Design the guide for a manual push button on a circuit breaker's mechanism: it sits in a 10 mm hole in a 3 mm steel panel and leads the button's 7.9 mm stem. From the panel's front face, the back of the 24 mm button head rests 15 mm ahead and must be stopped after 8 mm of travel, and a clip on the stem, which limits the return, sits 3.2 mm behind. The return spring, 12 mm outside in 0.7 mm wire, surrounds the stem and has 13.5 mm between head and guide at rest; people push with up to 80 N, indoors, and two buttons in each of 1,500 mechanisms make 3,000 guides a year.

One turned bush can lead the stem, seat the spring and stop the button at both ends. Free-cutting steel suits 3,000 small turned parts a year; nose and bore are made in the first chucking, the press seat in the second, and the part is zinc plated.

- The bore is 8 mm and 10.2 mm long. With 0.1 mm of play the stem can tilt 0.1/10.2, or 0.6°; in the bare 3 mm panel it would be 1.9°.
- The nose is 10 mm across, so it centres the spring, which is 12 − 2 × 0.7 = 10.6 mm inside. It ends 7 mm ahead of the panel, where the head lands after 8 mm.
- A 16 mm flange, 1.5 mm thick, seats the spring and passes the push to the panel, so the press fit doesn't carry it.
- The seat is 10.03 mm and stands 0.2 mm out at the back, so the clip meets the guide and not the panel.

The part in build123d (millimetres):

```python
"""Button guide. Its nose centres the button's spring and ends the stroke.

z runs from front to back, and the panel's front face is at z = 15.5 (PANEL_Y).
"""

import math
from build123d import *

TIGHT = 0.03
END_PLAY = 0.2
EDGE = 0.4
FINE_EDGE = 0.3
PANEL_Y = 15.5
PANEL_SHEET = 3
PANEL_BACK = PANEL_Y + PANEL_SHEET
BUTTON_HEAD = (-2, 0.5)
BUTTON_STEM = 8
BUTTON_STROKE = 8
GUIDE_D, GUIDE_FLANGE, GUIDE_FACE = 10, 16, PANEL_Y - 1.5
GUIDE_Y = (BUTTON_HEAD[1] + BUTTON_STROKE, PANEL_BACK + END_PLAY)


def outline(*corners):
    """A face through corners (x, y) or (x, y, radius)."""
    ends = []
    for k, corner in enumerate(corners):
        here = Vector(*corner[:2])
        a, b = ((Vector(*corners[j % len(corners)][:2]) - here).normalized() for j in (k - 1, k + 1))
        if len(corner) == 2:
            ends.append([here])
        else:
            half, r = math.radians(a.get_angle(b)) / 2, corner[2]
            ends.append([here + a * (r / math.tan(half)), here + (a + b).normalized() * (r / math.sin(half) - r), here + b * (r / math.tan(half))])
    with BuildSketch(mode=Mode.PRIVATE) as sketch:
        with BuildLine():
            for before, end in zip(ends[-1:] + ends, ends):
                if (before[-1] - end[0]).length > 1e-6:
                    Line(before[-1], end[0])
                if len(end) == 3:
                    ThreePointArc(*end)
        make_face()
    return sketch.sketch


def spin(*corners, mode=Mode.ADD):
    revolve(Plane.XZ * outline(*corners), Axis.Z, mode=mode)


def turn(start, *steps, hole=0, edge=EDGE):
    """A round body from start through steps (diameter, end), with its ends and shoulders chamfered."""
    corners, z, sizes = [], start, [0, *[d for d, _ in steps], 0]
    for (d, end), before, after in zip(steps, sizes, sizes[2:]):
        corners += [(d / 2 - edge, z), (d / 2, z + edge)] if d - before > 4 * edge > 0 else [(d / 2, z)]
        corners += [(d / 2, end - edge), (d / 2 - edge, end)] if d - after > 4 * edge > 0 else [(d / 2, end)]
        z = end
    spin((hole / 2, start), *corners, (hole / 2, z))


def bore(d, start, end, edge=EDGE):
    """A hole along z with both mouths chamfered."""
    spin((0, start), (d / 2 + edge, start), (d / 2, start + edge), (d / 2, end - edge), (d / 2 + edge, end), (0, end), mode=Mode.SUBTRACT)


with BuildPart() as guide:
    turn(GUIDE_Y[0], (GUIDE_D, GUIDE_FACE), (GUIDE_FLANGE, PANEL_Y), (GUIDE_D + TIGHT, GUIDE_Y[1]), edge=FINE_EDGE)
    bore(BUTTON_STEM, *GUIDE_Y, FINE_EDGE)

result = guide.part
```
